We need the spindle on which the screen of a mobile leak detector turns, 135° each way, by hand. It must hold the screen where it is left. Heights are from the underside of the screen's aluminium post.

- Post: blind hole 18.00 mm, 20 mm deep; above it a 10 mm cable bore runs on. The spindle turns with the post.
- Fixed bracket: bore 18 mm, from 1 to 25 mm below.
- Acetal friction washers, 1 mm thick, bore 18.2 mm, above and below the bracket.
- Under them, from 26 mm down: a wave washer, bore 17 mm, which gives 120 N at 3 mm height; a 3 mm washer; two M16 x 1.5 nuts, 8 mm high each.

The screen's cable, 3.2 mm thick, runs down through the middle. Someone may pull on the screen: allow 100 N at its top edge, 183 mm above the post's underside. Indoors, 0 to 40 °C. 600 a year.

The spindle has to carry the screen, pass its cable and keep a steady friction. I turn it from free-cutting steel and zinc plate it against rust.

The top is 18.06 mm, a press fit of 0.06 mm in the post, with a tapered lead-in, so no screw has to cross the cable's way. Below it the journal is 17.92 mm and turns freely in the bracket.

The journal ends 25.7 mm down, 0.3 mm short of the wave washer. If it reached past 26 mm, the washer would sit on the shoulder and stop pressing on the friction washers. The M16 x 1.5 thread runs to 50 mm and takes both nuts, locked against each other. A 14 mm relief ends the thread at the shoulder.

The 10 mm bore continues the post's without a step. A pull of 100 N at 183 mm gives 18.3 N m. On the journal's 510 mm³ that is 36 MPa, low for this steel.

The part in OpenSCAD (millimetres):

```openscad
// Screen spindle.

$fn = 96;

SPINDLE_SEAT = 20;
SPINDLE_THREAD = [16, 1.5];
SPINDLE_D = 18;
SPINDLE_L = 50;
SPINDLE_BORE = 10;
BRACKET_H = 24;
FRICTION_T = 1;
SPINDLE_SHOULDER = 0.3 - BRACKET_H - 2 * FRICTION_T;
SPINDLE_RELIEF = [14, 3];

r = SPINDLE_D / 2;
bore = SPINDLE_BORE / 2;
crest = SPINDLE_THREAD[0] / 2;
root = SPINDLE_RELIEF[0] / 2;
relief = SPINDLE_RELIEF[1];

rotate_extrude()
    polygon([
        [bore, SPINDLE_SEAT],
        [r - 0.5, SPINDLE_SEAT],
        [r + 0.03, SPINDLE_SEAT - 1.5],
        [r + 0.03, 1],
        [r - 0.04, 0],
        [r - 0.04, SPINDLE_SHOULDER],
        [root, SPINDLE_SHOULDER],
        [root, SPINDLE_SHOULDER - relief],
        [crest, SPINDLE_SHOULDER - relief],
        [crest, 1 - SPINDLE_L],
        [crest - 1, -SPINDLE_L],
        [bore, -SPINDLE_L]
    ]);
```
